Inside the left wall of a robot's hull, 1.5 mm thick, this part holds a gearmotor in line with a bearing housing on the outside. Datum: the drive axis, x rearward, y up. The wall has a 30.5 mm hole on that axis. The housing has a recess 30 mm wide and 2.5 deep against the wall, with a bearing at its bottom whose outer ring measures 21.5 to 24 mm across and must be kept in. M4 screws come in through the wall 20.5 mm from the axis at -30, 45 and 120° from rearward over the top, and at (62, -4) and (62, 10). The gearhead has a 14 mm pilot, 2 mm long, and four M3 threads, 7 mm deep, on a 22 mm circle at 0, 90, 180 and 270°. The floor is 17.2 mm below the axis and the front wall 23 mm ahead. At sills the track pulls rearward with 900 N, 26.5 mm outside the wall's inner face. 200 a year.

Two jobs meet here: alignment, and 24 N m of twist that a 1.5 mm wall can't take around one hole. I mill the plate from thicker 6061-T6 flat bar to 88 x 40 x 6 mm plus its spigot, with most of its length as a tail toward the two rear screws. The twist pivots on the front edge, 78.5 mm from them, so they hold about 300 N. At the section through the nearer wall screws that bends the plate to some 73 MPa.

A spigot of 29.96 mm passes through the wall into the housing's recess, so gearhead and bearings share one axis whatever the wall's hole does. It stops 0.1 mm from the bearing's outer ring and is relieved 0.8 mm deep inside 21.5 mm, clear of the inner ring.

The M3 heads sink into 6 mm counterbores from the spigot's side, with 3 mm of metal under them. The five M4 holes are tapped. The lower edge is 16.5 mm below the axis, just clear of the floor.

The model, in CadQuery:

```python
"""Left motor plate: the right one mirrored, so that in the finished part y points down from the drive axis, x rearward and z out through the wall."""

import math
import cadquery as cq

ENDS = (-1, 1)  # lower, upper
LEAD = 0.4  # lead-in chamfer
PILOT_PLAY = 0.04
M4 = 4
M3_CLEAR = 3.4
WALL = 1.5
CLAMP_PLATE_SPAN = 14
CLAMP_PLATE_RISE = 3
CLAMP_PLATE_HEIGHTS = [CLAMP_PLATE_RISE + end * CLAMP_PLATE_SPAN / 2 for end in ENDS]  # of the tail screws, above the drive axis
END_FLOAT = 0.1
NOSE_LIP_BORE = 21.5
FLANGE_FLAT = 16.5
FLANGE_CORNER = 6
FLANGE_SCREW_R, FLANGE_SCREW_STEP, FLANGE_LEAN = 20.5, 75, 45
REGISTER_D = 30
REGISTER_DEPTH = 2.5
MOTOR_PLATE_T, PLATE_RELIEF_DEPTH, GEAR_SCREW_GRIP, GEAR_SCREW_ROOM = 6, 0.8, 3, 6
MOTOR_PLATE_L, MOTOR_PLATE_H, MOTOR_PLATE_REACH = 88, 40, 62
TAIL_SCREWS = [(MOTOR_PLATE_REACH, z) for z in CLAMP_PLATE_HEIGHTS]
GEAR_PILOT_D = 14
GEAR_CIRCLE = 22


def polar(radius, angle):
    return radius * math.cos(math.radians(angle)), radius * math.sin(math.radians(angle))


WALL_SCREWS = [polar(FLANGE_SCREW_R, FLANGE_LEAN + k * FLANGE_SCREW_STEP) for k in (-1, 0, 1)]
GEAR_SCREWS = [polar(GEAR_CIRCLE / 2, 90 * k) for k in range(4)]
PLATE_FACE_Z = MOTOR_PLATE_T + WALL + REGISTER_DEPTH - END_FLOAT
PLATE_SPIGOT_R = (REGISTER_D - PILOT_PLAY) / 2


def make_right_motor_plate():
    """x points rearward, y up. Its spigot reaches through the wall, centres the gearhead on the housing, and holds the bearings in it;
    the wall is masked from paint where plate and housing lie on it. Its tail spreads the belt's pull along the wall."""
    return (
        cq.Workplane("XY")
        .moveTo(-FLANGE_FLAT, -FLANGE_FLAT)
        .rect(MOTOR_PLATE_L, MOTOR_PLATE_H, centered=False)
        .extrude(MOTOR_PLATE_T)
        .edges("|Z")
        .fillet(FLANGE_CORNER)
        .moveTo(0, 0)
        .circle(PLATE_SPIGOT_R)
        .extrude(PLATE_FACE_Z)
        .faces(">Z")
        .edges()
        .chamfer(LEAD)
        .faces(">Z")
        .workplane()
        .cboreHole(GEAR_PILOT_D, NOSE_LIP_BORE, PLATE_RELIEF_DEPTH)
        .faces("<Z")
        .edges(cq.selectors.RadiusNthSelector(-1))
        .chamfer(LEAD)
        .pushPoints(WALL_SCREWS + TAIL_SCREWS)
        .hole(M4)
        .pushPoints(GEAR_SCREWS)
        .cboreHole(M3_CLEAR, GEAR_SCREW_ROOM, PLATE_FACE_Z - GEAR_SCREW_GRIP)
    )


result = make_right_motor_plate().mirror("XZ")
```
